A robot's upper arm is a square aluminium tube, 56 mm outside with 2 mm walls and 2 mm inner corner radii. It has to be turned by a servo at its upper end. Design the piece between them, 80 a year.

The servo's output face is the datum. It is 44 mm in diameter, with a centring boss 20 mm across and 2 mm high, and six M3 threads on a 34 mm circle. A cable comes out of its hollow middle and goes on down the tube. The tube's end sits level with the output face.

The servo peaks at 28 N m about the arm. With the arm held out and 2 kg in the hand, the joint also bends with about 18 N m. The tube must come off for service, and it must not rattle.

A round flange has to become a square spigot, and the tube's inside varies a little from bar to bar. The plug is 51.5 mm square in a 52 mm tube, so it always goes in. Four M4 screws then draw one wall of the tube flat against it. All the play ends up at the other walls, and the joint cannot rattle. The plug is set off centre by 0.25 mm to suit, so that the tube stays on the servo's axis.

It is 28 mm long, which spaces the two rows of screws 14 mm apart against the bending.

A 44 mm bore leaves a 6 mm floor with the 20 mm pilot hole and six M3 holes. The screw heads sit inside the bore, where a key reaches them before the tube goes on. At 28 N m each M3 carries 28 / 0.017 / 6 = 275 N. Milled from 6061, it needs no tooling beyond a drill jig.

CAD program (CadQuery, mm):

```python
"""Arm plug. z = 0 is the servo's output face, and z runs down the arm, into the tube."""

import cadquery as cq

PITCH = {2: 0.4, 2.5: 0.45, 3: 0.5, 4: 0.7, 5: 0.8, 6: 1, 10: 1.5}
CLEARANCE = {2: 2.4, 2.5: 2.9, 3: 3.4, 4: 4.5, 5: 5.5, 6: 6.6}
ARM_SERVO = dict(pilot=20, holes_d=34, holes=6)
ARM = 56
ARM_WALL = 2
ARM_ROUND = 4
PLUG, PLUG_L, PLUG_FLOOR = ARM - 2 * ARM_WALL - 0.5, 28, 6
TUBE_SCREWS = [(x, z) for x in (-19.5, 19.5) for z in (8, 22)]


def tap(body, plane, points, size, depth):
    """Blind threads, with the core hole three pitches deeper."""
    holes = plane.pushPoints(points)
    thread = holes.circle(size / 2).extrude(depth, combine=False)
    core = holes.circle((size - PITCH[size]) / 2).extrude(depth + 3 * PITCH[size], combine=False)
    return body.cut(thread).cut(core)


def tube_spigot():
    """A spigot for the arm tube, from z = 0 up. Screws clamp the tube's rear wall on it; the other walls have play."""
    rear = ARM / 2 - ARM_WALL
    body = (
        cq.Workplane("XY", origin=(0, rear - PLUG / 2, 0))
        .rect(PLUG, PLUG)
        .extrude(PLUG_L)
        .edges("|Z")
        .fillet(ARM_ROUND - ARM_WALL + 0.5)
    )
    return tap(body, cq.Workplane("XZ", origin=(0, rear, 0)), TUBE_SCREWS, 4, 7.5)


part = tube_spigot()
part = part.cut(cq.Workplane("XY", origin=(0, 0, PLUG_FLOOR)).circle(44 / 2).extrude(PLUG_L - PLUG_FLOOR))

# pilot bore, with a lead-in chamfer
part = part.cut(cq.Workplane("XY").circle(ARM_SERVO["pilot"] / 2).extrude(PLUG_FLOOR))
part = part.faces("<Z").edges(cq.selectors.RadiusNthSelector(-1)).chamfer(0.4)

part = part.cut(
    cq.Workplane("XY")
    .polarArray(ARM_SERVO["holes_d"] / 2, 0, 360, ARM_SERVO["holes"])
    .circle(CLEARANCE[3] / 2)
    .extrude(PLUG_FLOOR)
)

result = part
```
